The deck carries everything on a 300 g classroom robot. Datum: the drive axle at mid-width; x rearward, y sideways, z up.

- Side frames: feet 6 mm wide stand at z 17.5; 2.9 mm screws from below at x 6.5 and 33.5, y ±29.5.
- Gearbox: top at z 14.5, flanks at y ±24; 2.9 mm screws from above at x -3, y ±27.
- Front skirt: top edge at z 6.5; two blocks behind it rise to z 14.5 and take 2.2 mm screws from above at x -17.3, y ±21.3.
- Caster: spigot 4.6 mm across at x 90.5, from its shoulder at z 13.5 up to 19.9; about 0.5 N.
- Cell holder, 57.5 x 32 mm: underside at z 23.5, centred at x 20.5 and 8.5 left. It slides in from the rear and stays without a tool. Above 7.5 mm its flanks are open for 41.5 mm. Ribs under the tray above keep the holder down and stop it at the front.
- Two motor leads a side rise near x 50.

Push rods run 35 mm from mid-width. Indoors; 20,000 a year.

One ABS moulding does it all, since 20,000 a year pays for the mould and a separate tail would add screws and a joint. The plate is 81 x 69 mm, which keeps its edge 0.5 mm inside the push rods. Its floor is 2 mm thick, with a border 3 mm thick and a rim 8 mm deep for stiffness.

The outrigger is a trough 6.2 mm high that tapers toward the caster. Its bore is 4.75 mm at the narrowest, 0.15 mm over the spigot, and is cored by two pins that meet inside.

Low cheeks locate the frames' feet, and small fences locate the gearbox.

Two ribs carry the cell holder, and two rails, flared at the rear, guide it in. On one flank a sprung catch reaches 0.7 mm into the holder's opening: a gentle slope to push past, a steeper one to pull out. A window in the floor under its barb lets the mould core it without a slide. Slots of 14 x 3.4 mm pass the motor leads.

The model, in build123d:

```python
"""Deck. x = 0 lies 1.5 mm ahead of the drive axle; z = 0 is the deck's top, 17.5 mm above the axle. DECK_Z and HOLDER_Z count from the floor."""

import math
from build123d import *

DRAFT, FINE_DRAFT, SHUT_DRAFT = 1, 0.6, 3.5  # the last where the mould's halves shut on each other
WALL, THIN_WALL = 1.6, 1.2
PLAY = 0.2
CLOSE_PLAY = 0.1
LEAD_IN, INNER_RADIUS = 0.3, 0.4
HOBBY_HOLE = 3.1  # hobby standard: 3.1 mm holes on a 5 mm grid
SCREW_CLEAR = 3.2
SMALL_CLEAR = 2.4
BOSS_D = 6
AXLE_X = 1.5
MIDDLE = 20  # of deck and torso
SWIVEL_X = 92
DECK_Z, DECK_L, DECK_W, DECK_CORNER, DECK_RIM = 45, 81, 69, 5, 8
DECK_FRONT, DECK_REAR = MIDDLE - DECK_L / 2, MIDDLE + DECK_L / 2
DECK_WALL, DECK_BORDER, DECK_FLOOR, DECK_UNDER, DECK_SEAM = 2, 4.5, -1, -3, -2
DECK_LUG = (13, 17, 23.5, 25.5, 2.8)  # y of the four corners of a front lug, and its drop
OUTRIGGER_ROOT, OUTRIGGER_W, OUTRIGGER_TOP, OUTRIGGER_UNDER = 55, 24, 2.2, -4
SWIVEL_BOSS, SWIVEL_BORE = 9.4, 4.75
TOW_EYE_X, TOW_EYE_W = 98.5, 6
FIN = ((73, -1.5), (87.7, -1.5), (87.5, 2), (84, 6.3, 1.5))
LEAD_SLOT_X, LEAD_SLOT_Y, LEAD_SLOT = 51.5, 20.5, (14, 3.4)
DECK_HOLES = ((42, 20), (-10, 10))
FRAME_FEET, FRAME_SCREW_Y, FOOT_SEAT = (-12, 15), 29.5, (9, 4, 1.2)  # each foot slides into a seat from the side
SKIRT_SCREW_X, SKIRT_SCREW_Y = -15.8, 21.3
FRAME_Y = DECK_W / 2
FRAME_RIM = 4.5
CASE_FRONT = -14.5
CASE_OUTER = 24
CASE_LUG_X = -3
CASE_LUG_Y = 27
MOTOR_X = 26.5
HOLDER_X, HOLDER_Y, HOLDER_Z = 22, -8.5, 51  # it passes over the outrigger's fin
HOLDER_W = 32
HOLDER_SIDE = 7.5
HOLDER_GAP = 41.5
HOLDER_PLAY = 0.15
BEARER_Y, BEARER_X, BEARER_TIES = 10, (-3, 27.5, 37), (12, 20)  # two ribs of the deck carry it: their front, and the top and foot of their ramps
RAIL_FRONTS, RAIL_REAR, RAIL_FLARE, RAIL_H, RAIL_T = (2.5, 10), 22, (6.5, 2.2), 3, 1.7  # two more guide it, flared at the rear
CATCH_W, CATCH_T, CATCH_H, CATCH_BARB, CATCH_LEAD, CATCH_CORE = 8, 2.4, 2, 0.7, 20, 3  # a catch in the gap: about 10 N to push past, 18 N to pull out


def level(z):
    return Plane.XY.offset(z)


def outline(*corners):
    """A flat face through corners (x, y) or (x, y, radius)."""
    clockwise = sum(a[0] * b[1] - a[1] * b[0] for a, b in zip(corners, corners[1:] + corners[:1])) < 0
    face = Face(Wire.make_polygon([c[:2] for c in (corners[::-1] if clockwise else corners)]))
    for x, y, *radius in corners:
        if radius:
            face = face.fillet_2d(radius[0], [face.vertices().sort_by_distance((x, y, 0))[0]])
    return face


def both_sides(*corners):
    return [*corners, *[(-x, *rest) for x, *rest in reversed(corners)]]


def both_flanks(*corners):
    return [*corners, *[(x, -y, *rest) for x, y, *rest in reversed(corners)]]


def pairs(x, y):
    return [(x, -y), (x, y)]


def drafted(plan, up=0, down=0, draft=DRAFT, mode=Mode.ADD):
    """Extrudes a sketch to one or both sides of its plane, narrowing away from it."""
    solids = []
    for face in plan.sketch.faces():
        for height in filter(None, (up, -down)):
            prism = Solid.extrude(face, (0, 0, height))
            sides = prism.faces().sort_by(Axis.Z)[1:-1]
            solids.append(prism.draft(sides, Plane(face.center(), z_dir=(0, 0, height)), draft))
    add(solids, mode=mode)


def turned(profile, starts, way):
    return [Plane(start, z_dir=way) * Solid.revolve(Plane.XZ * outline(*profile), 360, Axis.Z) for start in starts]


def bore_profile(d, depth, draft=0):
    return [(0, 0), (d / 2 + LEAD_IN, 0), (d / 2, LEAD_IN), (d / 2 - (depth - LEAD_IN) * math.tan(math.radians(draft)), depth), (0, depth)]


def bores(mouths, way, d, depth, draft=0):
    """Holes with a lead-in at the mouth."""
    add(turned(bore_profile(d, depth, draft), mouths, way), mode=Mode.SUBTRACT)


def waisted(places, d, low, waist, high):
    """Long holes along z, made by two drafted pins that meet at the waist."""
    for end in (low, high):
        length = abs(end - waist)
        wide = d + 2 * (length - LEAD_IN) * math.tan(math.radians(FINE_DRAFT))
        bores([(*p, end) for p in places], (0, 0, waist - end), wide, length, FINE_DRAFT)


def fin(corners, y, thickness, root, turn=0, mode=Mode.ADD):
    """A rib of that side view (x, z), which thins away from z = root."""
    side = outline(*corners)
    plate = Solid.extrude(Plane.XZ.offset(-y - thickness / 2) * side, (0, -thickness, 0))
    add(plate.draft(plate.faces().filter_by(Axis.Y), Plane((0, y, root), z_dir=(0, 0, side.center().Y - root)), DRAFT), rotation=(0, 0, turn), mode=mode)


def holes(places, d, low, high):
    add([Solid.make_cylinder(d / 2, high - low, Plane((x, y, low))) for x, y in places], mode=Mode.SUBTRACT)


HANGING = (Align.CENTER, Align.CENTER, Align.MAX)


def outrigger_plan(inset):
    return outline(*both_flanks((OUTRIGGER_ROOT - 2 * inset, OUTRIGGER_W / 2 - 0.6 * inset), (SWIVEL_X - 2.3 * inset, SWIVEL_BOSS / 2 - 0.1 - 0.55 * inset)))


HOLDER_FLOOR, HOLDER_FLANK = HOLDER_Z - DECK_Z, HOLDER_W / 2 + HOLDER_PLAY
CATCH_X, CATCH_Z = HOLDER_X - HOLDER_GAP / 2, HOLDER_FLOOR + HOLDER_SIDE + 0.5
CATCH_FRONT, CATCH_REAR = CATCH_X - 1, CATCH_X - 1 + CATCH_W


def beside_holder(side, *corners):
    """A face through corners (x, distance outward from the holder's flank) on one side of it."""
    return outline(*[(x, HOLDER_Y + side * (HOLDER_FLANK + out)) for x, out in corners])


def catch_way(mode):
    """The room under the catch's barb, and the window in the floor through which it is cored."""
    with BuildSketch(level(CATCH_Z)) as way:
        add(beside_holder(1, (CATCH_FRONT - PLAY, 0), (CATCH_REAR + PLAY, 0), (CATCH_REAR + PLAY, -CATCH_CORE), (CATCH_FRONT - PLAY, -CATCH_CORE)))
    drafted(way, down=CATCH_Z - DECK_UNDER, draft=-SHUT_DRAFT, mode=mode)


def holder_rails():
    """What carries, guides and catches the cell holder, standing on the deck's floor."""
    front, top, foot = BEARER_X
    for _, y in pairs(0, BEARER_Y):
        fin([(front - 0.2, DECK_FLOOR), (front, HOLDER_FLOOR), (top, HOLDER_FLOOR), (foot, DECK_FLOOR + 1.5), (foot + 0.1, DECK_FLOOR)], HOLDER_Y + y, WALL, DECK_FLOOR)
    with BuildSketch(level(DECK_FLOOR)) as ties:
        with Locations(*[(x, HOLDER_Y) for x in BEARER_TIES]):
            Rectangle(THIN_WALL, 2 * HOLDER_FLANK + RAIL_T)
    drafted(ties, HOLDER_FLOOR - DECK_FLOOR - 1)
    with BuildSketch(level(DECK_FLOOR)) as rails:
        lean, (run, flare) = (HOLDER_FLOOR - DECK_FLOOR) * math.tan(math.radians(DRAFT)), RAIL_FLARE
        for side, start in zip((-1, 1), RAIL_FRONTS):
            inner = [(start, -lean), (RAIL_REAR, -lean), (RAIL_REAR + run, flare)]
            add(beside_holder(side, *inner, *[(x, out + RAIL_T) for x, out in reversed(inner)]))
    drafted(rails, HOLDER_FLOOR - DECK_FLOOR + RAIL_H)
    with BuildSketch(level(CATCH_Z + CATCH_H)) as catch:
        reach = HOLDER_PLAY + CATCH_BARB
        crest, lead_in = CATCH_X + reach, reach / math.tan(math.radians(CATCH_LEAD))
        add(beside_holder(1, (CATCH_FRONT, CATCH_T), (CATCH_FRONT, 0), (CATCH_X, 0), (crest, -reach), (crest + 1, -reach), (crest + 1 + lead_in, 0), (CATCH_REAR, 0), (CATCH_REAR, CATCH_T)))
    drafted(catch, down=CATCH_Z + CATCH_H - DECK_FLOOR, draft=-SHUT_DRAFT)
    catch_way(Mode.SUBTRACT)


notch, lug_in, lug_out, lug_end, lug_drop = DECK_LUG
seat_w, seat_l, seat_h = FOOT_SEAT
frame_screws = [p for u in FRAME_FEET for p in pairs(MIDDLE + u, FRAME_SCREW_Y)]
with BuildPart() as deck:
    with BuildSketch(level(DECK_SEAM)) as plan:
        with Locations((MIDDLE, 0)):
            RectangleRounded(DECK_L, DECK_W, DECK_CORNER)
    drafted(plan, -DECK_SEAM, DECK_RIM + lug_drop + DECK_SEAM)
    chamfer(deck.edges().group_by(Axis.Z)[-1], 0.5)
    with BuildSketch(level(-DECK_RIM - lug_drop)) as hollow:
        with Locations((MIDDLE, 0)):
            RectangleRounded(DECK_L - 2 * WALL, DECK_W - 2 * WALL, DECK_CORNER - WALL)
    drafted(hollow, DECK_RIM + lug_drop + DECK_UNDER, mode=Mode.SUBTRACT)
    fillet(deck.faces().filter_by(Plane.XY).sort_by(Axis.Z)[1].edges(), INNER_RADIUS)
    with BuildSketch(Plane.YZ.offset(DECK_FRONT - 1)) as below_rim:  # two lugs stay, down to the skirt
        add(outline(*both_sides((notch, -DECK_RIM), (lug_in, -DECK_RIM - lug_drop), (lug_out, -DECK_RIM - lug_drop), (lug_end, -DECK_RIM), (DECK_W, -DECK_RIM), (DECK_W, -2 * DECK_RIM))))
    extrude(below_rim.sketch, DECK_L, mode=Mode.SUBTRACT)
    with Locations((DECK_REAR, 0, -DECK_RIM)):
        Box(DECK_L, 2 * DECK_W, DECK_RIM, align=HANGING, mode=Mode.SUBTRACT)
    with BuildSketch() as recess:
        with Locations((MIDDLE, 0)):
            RectangleRounded(DECK_L - 2 * DECK_BORDER, DECK_W - 2 * DECK_BORDER, 2)
        with Locations(*pairs(SKIRT_SCREW_X, SKIRT_SCREW_Y)):
            Circle(2.5)
    extrude(recess.sketch, DECK_FLOOR, mode=Mode.SUBTRACT)
    with BuildSketch(level(DECK_FLOOR)) as pads:
        with Locations(*[(x, math.copysign(DECK_W / 2 - DECK_BORDER, y)) for x, y in frame_screws]):
            Rectangle(seat_w, 2 * seat_l)
    extrude(pads.sketch, -DECK_FLOOR)
    with BuildSketch() as seats:
        inside, foot = FRAME_Y - FRAME_RIM - PLAY, BOSS_D / 2 + CLOSE_PLAY / 2
        cheek = ((foot, inside + PLAY - seat_l), (foot, inside - 1), (foot + 0.6, inside), (seat_w / 2, inside), (seat_w / 2, inside + PLAY - seat_l))
        add([outline(*[(x + way * u, math.copysign(v, y)) for u, v in cheek]) for x, y in frame_screws for way in (-1, 1)])
    drafted(seats, seat_h)

    with BuildSketch(level(DECK_SEAM)) as outrigger:
        add(outrigger_plan(0))
    drafted(outrigger, OUTRIGGER_TOP - DECK_SEAM, DECK_SEAM - OUTRIGGER_UNDER)
    with BuildSketch(level(OUTRIGGER_TOP)) as trough:
        add(outrigger_plan(DECK_WALL))
    drafted(trough, down=OUTRIGGER_TOP - DECK_FLOOR, mode=Mode.SUBTRACT)
    with BuildSketch(level(OUTRIGGER_UNDER)) as underside:
        add(outrigger_plan(DECK_WALL))
        split(bisect_by=Plane.YZ.offset(DECK_REAR + 0.5))
    drafted(underside, DECK_UNDER - OUTRIGGER_UNDER, mode=Mode.SUBTRACT)
    with BuildSketch(Plane.XZ) as ramp:
        add(outline((OUTRIGGER_ROOT - 1, 0.1), (OUTRIGGER_ROOT + 3, OUTRIGGER_TOP + 0.5), (OUTRIGGER_ROOT - 1, OUTRIGGER_TOP + 0.5)))
    extrude(ramp.sketch, OUTRIGGER_W, both=True, mode=Mode.SUBTRACT)
    for _, y in pairs(0, OUTRIGGER_W / 2 - 3.4):
        fin([(DECK_REAR - 1, -DECK_RIM), (DECK_REAR + 8, OUTRIGGER_UNDER), (DECK_REAR + 8, DECK_UNDER), (DECK_REAR - 1, DECK_UNDER)], y, THIN_WALL + 0.2, DECK_UNDER)
    with BuildSketch(level(DECK_SEAM)) as tail:
        with Locations((SWIVEL_X, 0)):
            Circle(SWIVEL_BOSS / 2)
    drafted(tail, OUTRIGGER_TOP - DECK_SEAM, DECK_SEAM - OUTRIGGER_UNDER)
    with BuildSketch(level(DECK_SEAM)) as eye:
        with Locations(((SWIVEL_X + TOW_EYE_X) / 2, 0)):
            SlotCenterToCenter(TOW_EYE_X - SWIVEL_X, TOW_EYE_W)
    drafted(eye, OUTRIGGER_TOP - DECK_SEAM - 0.7, DECK_SEAM - OUTRIGGER_UNDER - 0.5)
    fin(FIN, 0, WALL, DECK_FLOOR)
    waisted([(SWIVEL_X, 0)], SWIVEL_BORE, OUTRIGGER_UNDER, DECK_SEAM, OUTRIGGER_TOP)
    holes([(TOW_EYE_X, 0)], HOBBY_HOLE, -DECK_RIM, DECK_RIM)

    with BuildSketch(level(DECK_UNDER)) as fences:  # they locate the gear case
        with Locations(*[p for x in (CASE_FRONT + 3, MOTOR_X - 4) for p in pairs(AXLE_X + x, CASE_OUTER + 0.1 + THIN_WALL / 2)]):
            Rectangle(4, THIN_WALL)
    drafted(fences, down=1)
    holder_rails()
    holes([*frame_screws, *pairs(AXLE_X + CASE_LUG_X, CASE_LUG_Y)], SCREW_CLEAR, DECK_UNDER, 0)
    holes(pairs(SKIRT_SCREW_X, SKIRT_SCREW_Y), SMALL_CLEAR, DECK_UNDER, 0)
    holes([*[p for x, y in DECK_HOLES for p in pairs(x, y)], (LEAD_SLOT_X, 0)], HOBBY_HOLE, DECK_UNDER, 0)
    with BuildSketch() as slots:
        with Locations(*pairs(LEAD_SLOT_X, LEAD_SLOT_Y)):
            SlotOverall(*LEAD_SLOT, rotation=90)
    extrude(slots.sketch, DECK_UNDER, mode=Mode.SUBTRACT)

result = deck.part
```
